Your part houses a robot arm's elbow: a bronze worm wheel and its steel worm. The origin is the wheel's centre, with z along its axis.

The wheel is 49.2 mm across and 14 mm wide. Its shaft runs in two 6804 bearings (20 × 32 × 7). One sits in your part from z -18 to -11; the other is in a cover with a 50 mm spigot from z 11 to 21, held by four M3 screws on a 56 mm circle, at 45, 135, 195 and 345° from +x toward +y. The forearm's flange turns at z -22.

The worm lies along x at y -31.5, in two 7902 bearings (15 × 28 × 7) with outer faces at x ±27. An M30 × 1 plug closes the -x end. At x 35 the upper arm's end piece joins on, with a 28 mm spigot 8 mm long and M3 screws on a 34 mm square.

Peak torque is 10 N m. It must be light and keep grease in. Ten a year.

Two bores cross in this part, and their distance and squareness decide how the worm meshes. I mill it from one block of 6061, since a case split along the worm would put a joint through both of its bearing seats.

The wheel's room is 50 mm across, open toward the cover, with the 32 mm bearing seat bored below it from the same side. Cover and case therefore share one centre line. The outline follows this room with a 6 mm wall, as a 62 mm barrel. It is 42 mm thick, 1 mm short of the turning flange.

The worm's part is a 42 × 42 mm beam, 70 mm long, bored 28 mm right through, so each bearing slides in from its own end. Its end face takes the arm's spigot and four M3 threads. The worm's thrust is 10 / 0.0225 = 444 N, little for the plug's M30 thread. A shallow groove, 1 mm wide, runs round the barrel.

The model, in CadQuery:

```python
"""Elbow case."""

import math
import cadquery as cq

PITCH = {2.5: 0.45, 3: 0.5, 4: 0.7, 5: 0.8, 6: 1, 8: 1.25}
LEAD = 0.5  # lead-in chamfer
NIP = 0.01
ARM_SET = (1.5, 30, 18)
CENTRES = (ARM_SET[0] * ARM_SET[1] + ARM_SET[2]) / 2
CASE_R, CASE_L, CASE_H, CAVITY, WORM_SEAT, CASE_SEAT, WORM_BORE = 31, 35, 21, 50, 27, 32 - NIP, 28.01
COVER_R, COVER_ANGLES = 28, (45, 135, 195, 345)
MOUNT_SCREW = 17
ELBOW_SEAM = (1, 0.5)  # wide, deep


def spun(points):
    """(radius, z) points revolved about Z."""
    return cq.Workplane("XZ").polyline(points).close().revolve(360, (0, 0, 0), (0, 1, 0)).val()


def placed(tool, places):
    """The tool at each point of a workplane, its mouth facing along the normal."""
    return places.eachpoint(lambda loc: tool.moved(loc), True)


def tapped(d, depth):
    core, end = (d - PITCH[d]) / 2, depth + 3 * PITCH[d]
    return spun([(0, 0), (d / 2, 0), (d / 2, -depth), (core, -depth), (core, -end), (0, -end - 0.6 * core)])


def seat(*steps, lead=LEAD):
    """A stepped bore, (diameter, depth) from its mouth, with a lead-in."""
    points, top = [(0, 0), (steps[0][0] / 2 + lead, 0)], -lead
    for d, depth in steps:
        points += [(d / 2, top), (d / 2, -depth)]
        top = -depth
    return spun(points + [(0, top)])


SPIGOT_L = CASE_L - WORM_SEAT
LUG = CENTRES + CASE_H
ELBOW_CORNER = CASE_H - CENTRES
ELBOW_FLANK = math.atan2(ELBOW_CORNER, CASE_L) + math.acos(CASE_R / math.hypot(CASE_L, ELBOW_CORNER))  # where the barrel runs into its flat flanks


def flanks(radius, run):
    """Two tangents of that length to a circle about the elbow's axis, in line with the case's flanks: their ends from -X over the barrel to +X."""
    c, s = math.cos(ELBOW_FLANK), math.sin(ELBOW_FLANK)
    touch = (radius * c, radius * s)
    end = (radius * c + run * s, radius * s - run * c)
    return [(-end[0], end[1]), (-touch[0], touch[1]), touch, end]


def make_elbow_case():
    _, left, right, _ = flanks(CASE_R, 0)
    case = (
        cq.Workplane("XY")
        .moveTo(*left)
        .threePointArc((0, CASE_R), right)
        .lineTo(CASE_L, ELBOW_CORNER)
        .lineTo(CASE_L, -LUG)
        .lineTo(-CASE_L, -LUG)
        .lineTo(-CASE_L, ELBOW_CORNER)
        .close()
        .extrude(CASE_H, both=True)
    )
    case = case.edges("|Z").filter(lambda e: abs(e.Center().y - ELBOW_CORNER) < 0.01).fillet(3)
    case = case.edges("|Z and <X and <Y").fillet(4)

    # the seam round the barrel's middle is a groove in one piece
    seam = CASE_R - ELBOW_SEAM[1]
    left_end, left, right, right_end = flanks(seam, LUG)
    core = (
        cq.Workplane("XY")
        .moveTo(*left_end)
        .lineTo(*left)
        .threePointArc((0, seam), right)
        .lineTo(*right_end)
        .close()
        .extrude(ELBOW_SEAM[0], both=True)
    )
    groove = cq.Workplane("XY").rect(2 * CASE_L + 2, 2 * CASE_R + 2).extrude(ELBOW_SEAM[0] / 2, both=True).cut(core)
    case = case.cut(groove)

    # along Z: the worm wheel, the output bearing and the cover
    top = cq.Workplane("XY", origin=(0, 0, CASE_H))
    wheel_room = seat((CAVITY, CASE_H + 9.5), (CASE_SEAT, CASE_H + 18), (29, 2 * CASE_H))
    case = case.cut(placed(wheel_room, top))

    # Right through along X. A 7902 bearing slides in from each end: behind an M30 x 1 plug at -X,
    # and behind the spigot of the upper arm's end piece at +X.
    plug_end = cq.Workplane("ZY", origin=(-CASE_L, -CENTRES, 0))
    plug_seat = cq.Workplane("ZY", origin=(SPIGOT_L - CASE_L, -CENTRES, 0))
    arm_end = cq.Workplane("YZ", origin=(CASE_L, -CENTRES, 0))
    worm_bore = seat((WORM_BORE, CASE_L))
    case = case.cut(placed(seat((30, SPIGOT_L - 2.5), (29, SPIGOT_L), lead=0.01), plug_end))
    case = case.cut(placed(worm_bore, plug_seat)).cut(placed(worm_bore, arm_end))
    case = case.cut(placed(tapped(3, 8), arm_end.rarray(2 * MOUNT_SCREW, 2 * MOUNT_SCREW, 2, 2)))

    cover_screws = [(COVER_R * math.cos(math.radians(a)), COVER_R * math.sin(math.radians(a))) for a in COVER_ANGLES]
    return case.cut(placed(tapped(3, 7), top.pushPoints(cover_screws)))


result = make_elbow_case()
```
